The last gear of a model-car servo turns the steering arm. Heights run along its axis from the underside of the teeth, z = 0.
- Driven by a steel pinion: module 0.5, 12 teeth, 20°, shifted out 0.3 module, centres 11 mm, z 0.2 to 4.4. Ratio 32:12. The pinion carries a wheel 14.5 mm across, z 4.4 to 6.6, which passes close to this gear's hub.
- Stall torque 0.8 N m, both ways; 190° of travel.
- Arm: standard 25-tooth spline, 5.9 mm outside, ending at z = 16.2, with an M3 screw 5 mm long.
- Upper bearing 6 × 10 × 3 mm, z 7.2 to 10.2, seal ring above.
- Lower bearing 5 × 9 × 3 mm, z -0.4 to 2.6, on a fixed post.
- A plastic sensor coupler, 4.6 mm round with flats 3.8 mm apart, presses in above the lower bearing and ends at z = 7.1.
- A 1.5 mm stop pin stands 5.85 mm off the axis.
- Spray and grit outside. 20,000 a year.

Teeth, a fine spline and a blind flatted pocket on one axis would take many cuts from bar. At 20,000 a year a metal-powder mould pays, and makes all three in one shot. The steel is then tapped, hardened to 42 HRC, ground at its two bearing seats and blackened.

The 32 teeth are shifted inward by 0.3 module to match the pinion at 11 mm centres. The face is 4 mm. At stall the teeth carry 0.8 N m / 8 mm = 100 N.

The lower bearing presses into a recess in the gear, which leaves about 0.6 mm of steel between it and the stop pin's hole, and as much from that hole to the tooth roots.

The coupler's pocket ends at z = 7.1 and the arm screw's drilling at z = 8.7. The 1.6 mm between them keeps water from running down the screw into the servo. A 20° cone leads the bearing and the seal from the spline onto the 6 mm journal.

CAD program (CadQuery, mm):

```python
"""Output gear, with the underside of its teeth at z = 0. Constants with _Z in their names count from the servo's base, 27.9 lower.
Teeth and spline are moulded to size in one cavity, as a hob would run on from the spline into the journal"""

from math import acos, cos, pi, radians, sin, tan
import cadquery as cq

DRAFT = 0.6
LEAD_IN = 0.3
PRESSURE_ANGLE, BACKLASH = 20, 0.025
MODULE, TEETH, SHIFT = 0.5, 32, -0.3  # shift in modules
EDGE = 0.15
OUTPUT_Z, OUTPUT_FACE, HUB_D = 27.9, 4, 6.9
UPPER_BEARING_Z = 35.1
LOWER_BEARING_WIDTH, LOWER_BEARING_Z = 3, 27.5  # MR95ZZ
RING_WALL = 0.6
RING_RELIEF = 0.3
JOURNAL_D = 5.998
LOWER_SEAT_D = 8.994
SPLINE_TEETH, SPLINE_D, SPLINE_ROOT_D = 25, 5.9, 5.2  # the standard 25T servo spline, tapped M3
SPLINE_Z0, SPLINE_Z1, SPLINE_EDGE, SPLINE_DRAFT = 39.3, 44.1, 0.3, 0.25
JOURNAL_CONE = 20  # leads bearing and shaft seal from the spline onto the journal
ARM_THREAD, ARM_TAP_DEPTH, ARM_DRILL_D, ARM_DRILL_DEPTH = 3, 6, 2.5, 7.5
COUPLER_D = 4.6
COUPLER_FLATS = 3.8
COUPLER_PLUG_H = 1.4
JAW_L = 3.1
STOP_PIN_D = 1.5
STOP_RADIUS = 5.85
COUPLER_Z = LOWER_BEARING_Z + LOWER_BEARING_WIDTH
COUPLER_H = JAW_L + COUPLER_PLUG_H


def level(z):
    return cq.Workplane("XY", origin=(0, 0, z))


def polar(r, angle):
    return r * cos(angle), r * sin(angle)


def turned(*profile):
    """A body of revolution about z from its (diameter, z) corners."""
    return cq.Workplane("XZ").polyline([(d / 2, z) for d, z in profile]).close().revolve(360, (0, 0), (0, 1))


def half_tooth(r):
    """Half the angle that an involute tooth takes up at radius r."""
    pitch_r, a = MODULE * TEETH / 2, radians(PRESSURE_ANGLE)
    thick = MODULE * (pi / 2 + 2 * SHIFT * tan(a)) - BACKLASH
    at_r = acos(min(1, pitch_r * cos(a) / r))
    return thick / (2 * pitch_r) + tan(a) - a - tan(at_r) + at_r


def toothed():
    """The outline of the spur gear, with a tooth on +x."""
    root = MODULE * (TEETH - 2.5 + 2 * SHIFT) / 2
    tip = MODULE * (TEETH + 2 + 2 * SHIFT) / 2
    step = 2 * pi / TEETH
    radii = [root + (tip - root) * k / 4 for k in range(5)]
    outline = level(0).moveTo(*polar(root, -half_tooth(root)))
    for k in range(TEETH):
        rising = [polar(r, k * step - half_tooth(r)) for r in radii]
        falling = [polar(r, k * step + half_tooth(r)) for r in reversed(radii)]
        outline = (
            outline.spline(rising[1:], includeCurrent=True)
            .threePointArc(polar(tip, k * step), falling[0])
            .spline(falling[1:], includeCurrent=True)
            .threePointArc(polar(root, (k + 0.5) * step), polar(root, (k + 1) * step - half_tooth(root)))
        )
    return outline.close()


def serration():
    """Corners of the output spline."""
    tooth = [(SPLINE_ROOT_D, -0.43), (SPLINE_D, -0.12), (SPLINE_D, 0.12), (SPLINE_ROOT_D, 0.43)]
    return [polar(d / 2, 2 * pi * (k + part) / SPLINE_TEETH) for k in range(SPLINE_TEETH) for d, part in tooth]


def journal():
    """The output's journal, with the cone that leads onto it."""
    neck, slope = SPLINE_Z0 - OUTPUT_Z, 2 * tan(radians(JOURNAL_CONE))
    return turned((0, OUTPUT_FACE), (JOURNAL_D, OUTPUT_FACE), (JOURNAL_D, neck), (JOURNAL_D - LEAD_IN * slope, neck + LEAD_IN), (0, neck + LEAD_IN))


def output_body():
    """The output gear from its underside, without the arm screw's hole."""
    recess, shoulder = COUPLER_Z - OUTPUT_Z, UPPER_BEARING_Z - OUTPUT_Z
    neck, top, relief = SPLINE_Z0 - OUTPUT_Z, SPLINE_Z1 - OUTPUT_Z, LOWER_SEAT_D - 2 * RING_WALL
    spline = (
        level(neck)
        .polyline(serration())
        .close()
        .extrude(top - neck, taper=SPLINE_DRAFT)
        .intersect(turned((0, neck), (SPLINE_D + 1, neck), (SPLINE_D + 1, top - SPLINE_EDGE - 0.5), (SPLINE_D - 2 * SPLINE_EDGE, top), (0, top)))
    )
    hub_foot = HUB_D + 2 * (shoulder - OUTPUT_FACE) * tan(radians(DRAFT))
    hub = turned((0, OUTPUT_FACE), (hub_foot, OUTPUT_FACE), (HUB_D, shoulder), (0, shoulder))
    body = toothed().extrude(OUTPUT_FACE).union(hub).union(journal()).union(spline)
    # Lower bearing's recess, the flatted pocket that keys the coupler, and the stop pin's hole
    mouth = LOWER_SEAT_D + 2 * EDGE
    seat = turned((0, 0), (mouth, 0), (LOWER_SEAT_D, EDGE), (LOWER_SEAT_D, recess), (relief, recess), (relief, recess + RING_RELIEF), (0, recess + RING_RELIEF))
    stop_pin = level(0).center(-STOP_RADIUS, 0).circle(STOP_PIN_D / 2).extrude(OUTPUT_FACE)
    return body.cut(seat).cut(flatted(COUPLER_D, COUPLER_FLATS, recess, COUPLER_H)).cut(stop_pin)


def flatted(d, across, z, height):
    """A cylinder with two flats, standing at z."""
    return level(z).circle(d / 2).extrude(height).intersect(level(z).rect(across, 2 * d).extrude(height))


result = (
    output_body()
    .faces(">Z")
    .workplane()
    .hole(ARM_THREAD, ARM_TAP_DEPTH)
    .faces(">Z")
    .workplane()
    .hole(ARM_DRILL_D, ARM_DRILL_DEPTH)
)
```
